This is the hand-operated part of an over-centre clamp on a glass jar. It pivots in two fixed eyes of 2.9 mm bore, which together span 19.5 mm outside and leave 9 mm between them. Taking the pivot as datum, the round glass wall, 110 mm across, stands 10 mm inboard midway between the eyes and 11 mm inboard 10.5 mm to either side, and the clamp's crossbar rests 5 mm inboard and 18 mm above. A loop 35.6 mm long, with 2.2 mm inturned tips, runs from that crossbar down to this part and must turn freely in it. Passing the dead point needs about 2 mm of stretch, with a pull of up to 350 N; once shut, the pull alone must keep the clamp closed. An adult closes it with 60 N at most, and fingers must get behind it to open it. Shut, it may reach 30 mm outboard of the pivot. Wet kitchens, 200,000 pieces a year.

I start with the crank. At 19 mm from pivot to eye, the eyes swing in until they stop on the glass, and the loop's pull then passes 6 mm inboard of the pivot, so it holds the lever shut. The tip is 45 mm from the pivot, which gives the hand a ratio of 2.4.

It is a U of 2.5 mm stainless spring wire 301 from a CNC wire former. Each leg is wound into an eye with a 2.9 mm bore for the loop's tip, and the tail slopes away from the jar to leave about 22 mm for fingers. The upper ends turn inward as pivot tips and run 2.5 mm past the fixed eyes; the spring of the legs keeps them in, so no rivet is needed. Half of 350 N, 5.8 mm from leg to bearing, bends a tip to about 660 MPa. The cut ends are chamfered.

CAD program (CadQuery, mm):

```python
"""Lever."""

from math import asin, cos, degrees, radians, sin, tan
import cadquery as cq

WIRE = 2.5
BEND_R = 3
BOW_R = 25
EYE_R = 2.7
PASS, DEBURR = 0.2, 0.3  # between turns of an eye, at cut ends
CRANK, CRANK_ANGLE = 19, 248
TAIL, TAIL_ANGLE, GRIP, GRIP_ANGLE = 23.5, -51, 9.5, -66
LEVER_Y = 12
LEVER_TIP_Y = 2


def polar(length, angle):
    """A step in the upright plane square to the pivot; +X is outboard, +Z up."""
    return cq.Vector(cos(radians(angle)), 0, sin(radians(angle))) * length


KNEE = polar(CRANK, CRANK_ANGLE)


def bend(before, corner, after, radius):
    """Start, middle and end of the arc that rounds a corner."""
    u, v = (before - corner).normalized(), (after - corner).normalized()
    half = u.getAngle(v) / 2
    reach = radius / tan(half)
    middle = corner + (u + v).normalized() * (radius / sin(half) - radius)
    return corner + u * reach, middle, corner + v * reach


def eye(center, leg_angle, radius, turn, rise):
    """Draws an eye from the end of a leg, wound about Y and rising along it to pass its own start."""
    steps = 12
    points = [
        center + polar(radius, leg_angle + 90 - turn * k / steps) + cq.Vector(0, rise * k / steps, 0)
        for k in range(steps + 1)
    ]
    tangents = [polar(1, leg_angle), polar(1, leg_angle - turn)]
    return points, cq.Edge.makeSpline(points, tangents=tangents, scale=False)


def lever_path():
    """One half of the lever, from the pivot tip to the middle of the grip. The origin is on the pivot."""
    leg_angle = CRANK_ANGLE + degrees(asin(EYE_R / CRANK))
    side = cq.Vector(0, -LEVER_Y, 0)

    # The eye that carries the catch loop and stops on the glass
    eye_points, knee = eye(KNEE + side, leg_angle, EYE_R, leg_angle - TAIL_ANGLE, WIRE + PASS)
    leg_end, tail_start = eye_points[0], eye_points[-1]

    # Pivot tip and crank
    pivot_tip = cq.Vector(0, -LEVER_TIP_Y, 0)
    crank_bend = bend(pivot_tip, side, leg_end, BEND_R)

    # Tail
    kink = tail_start + polar(TAIL, TAIL_ANGLE)
    tip = kink + polar(GRIP, GRIP_ANGLE)
    middle = cq.Vector(tip.x, 0, tip.z)
    bow = bend(tail_start, kink, tip, BOW_R)
    tip_bend = bend(kink, tip, middle, BEND_R)

    return cq.Wire.assembleEdges(
        [
            cq.Edge.makeLine(pivot_tip, crank_bend[0]),
            cq.Edge.makeThreePointArc(*crank_bend),
            cq.Edge.makeLine(crank_bend[2], leg_end),
            knee,
            cq.Edge.makeLine(tail_start, bow[0]),
            cq.Edge.makeThreePointArc(*bow),
            cq.Edge.makeLine(bow[2], tip_bend[0]),
            cq.Edge.makeThreePointArc(*tip_bend),
            cq.Edge.makeLine(tip_bend[2], middle),
        ]
    )


path = lever_path()
diameter = WIRE

wire = (
    cq.Workplane("XZ", origin=(0, -LEVER_TIP_Y, 0))
    .circle(diameter / 2)
    .sweep(path, transition="transformed")
)
wire = wire.union(wire.mirror("XZ"))

result = wire.faces("%PLANE").edges().chamfer(DEBURR)
```
